Each of four posts that carry a robotic mower's hood stands on a plunger in a round well, and this cap closes the well, guides the plunger and stops it after a rise of 10 mm, when the mower is picked up by its hood. Heights count from the well's floor: the well is 32.6 mm wide and 31 mm deep, with 3.5 mm screws at ±24.5 mm from its axis; the plunger has a foot 32 mm wide and 2.5 mm high and a shank 25 mm high that tapers from 23 to 22.6 mm, and a spring of 27.4 mm bore stands on the foot, to be held at 31 mm with about 6 N. A rubber bellows with a neck of 27.7 mm bore and 4.5 mm height must seal on top, the lifting load is 55 N, or 110 N in a jerk, and 60,000 caps are needed a year.

One piece can do all the jobs if a tube hangs from a plate. The tube's lower edge is 12.5 mm up, so the plunger's foot meets it after exactly 10 mm. Its bore, 23.6 mm below and slightly narrower above, guides the shank with 0.2 to 0.4 mm to spare on each side. The spring fits round the tube and bears on the plate.

Above the plate the tube becomes a collar of 28.4 mm, 4.5 mm high. The bellows' neck stretches over it by 0.7 mm and seals.

The plate is a rounded lozenge, 2.5 mm thick, wide over the well and narrow at the two screws. In a jerk each screw holds 55 N, 10 mm from the collar; where the plate meets the collar it is 29 mm wide, and the stress is about 19 MPa. PA6 bears that also when damp, and it is tough under knocks.

The mould parts under the plate, and the bore is drafted for its core.

The part in FreeCAD (millimetres):

```python
"""Mount cap."""

import math
import FreeCAD as App
import Part
from FreeCAD import Vector

SIDES = (-1, 1)
THIN = 2.5
PASS = {2.9: 3.3, 3.5: 4, 4.2: 4.7, 4.8: 5.3}  # clearance holes for tapping screws, by the screw's diameter
WELL_H = 31
CAP_SCREW = 24.5
HOOD_LIFT = 10


def tan(angle):
    return math.tan(math.radians(angle))


def contour(plan, inset=0, z=0):
    """A polygon with round corners, moved inward by inset."""
    spots = [Vector(x, y, z) for x, y, r in plan]
    corners = []
    for k, p in enumerate(spots):
        a = (p - spots[k - 1]).normalize()
        b = (spots[(k + 1) % len(spots)] - p).normalize()
        turn = a.getAngle(b)
        left = Vector(0, 0, 1).cross(a + b).normalize()
        p = p + left * (inset / math.cos(turn / 2))
        r = plan[k][2] - inset
        leg = r * math.tan(turn / 2)
        corners.append([p - a * leg, p + left * (r / math.cos(turn / 2) - r), p + b * leg])
    edges = []
    for c, d in zip(corners, corners[1:] + corners[:1]):
        edges.append(Part.Arc(*c).toShape())
        edges.append(Part.LineSegment(c[-1], d[0]).toShape())
    return Part.Wire(edges)


def prism(plan, z0, z1, draft=1, inset=0):
    """The plan at z0, drawn to z1; it narrows on the way by the draft."""
    return Part.makeLoft([contour(plan, inset, z0), contour(plan, inset + abs(z1 - z0) * tan(draft), z1)], True, True)


PLUNGER_FLANGE = 2.5

top, stop = WELL_H + THIN, PLUNGER_FLANGE + HOOD_LIFT
plate = prism([(0, -CAP_SCREW - 9, 5), (25, 0, 19), (0, CAP_SCREW + 9, 5), (-25, 0, 19)], WELL_H, top, 2)

skirt = Part.makeCone(13, 13.25, WELL_H - stop, Vector(0, 0, stop))
collar = Part.makeCylinder(14.2, top + 4.5 - WELL_H, Vector(0, 0, WELL_H))
rim = [e for e in collar.Edges if e.BoundBox.ZMin > top + 4.4]
collar = collar.makeFillet(0.5, rim)
cap = plate.multiFuse([skirt, collar]).removeSplitter()

bore_h = top + 5 - stop
cap = cap.cut(Part.makeCone(23.6 / 2, 23.6 / 2 - bore_h * tan(0.7), bore_h, Vector(0, 0, stop)))
for s in SIDES:
    cap = cap.cut(Part.makeCylinder(PASS[3.5] / 2, THIN, Vector(0, s * CAP_SCREW, WELL_H)))

result = cap.removeSplitter()
Part.show(result)
```
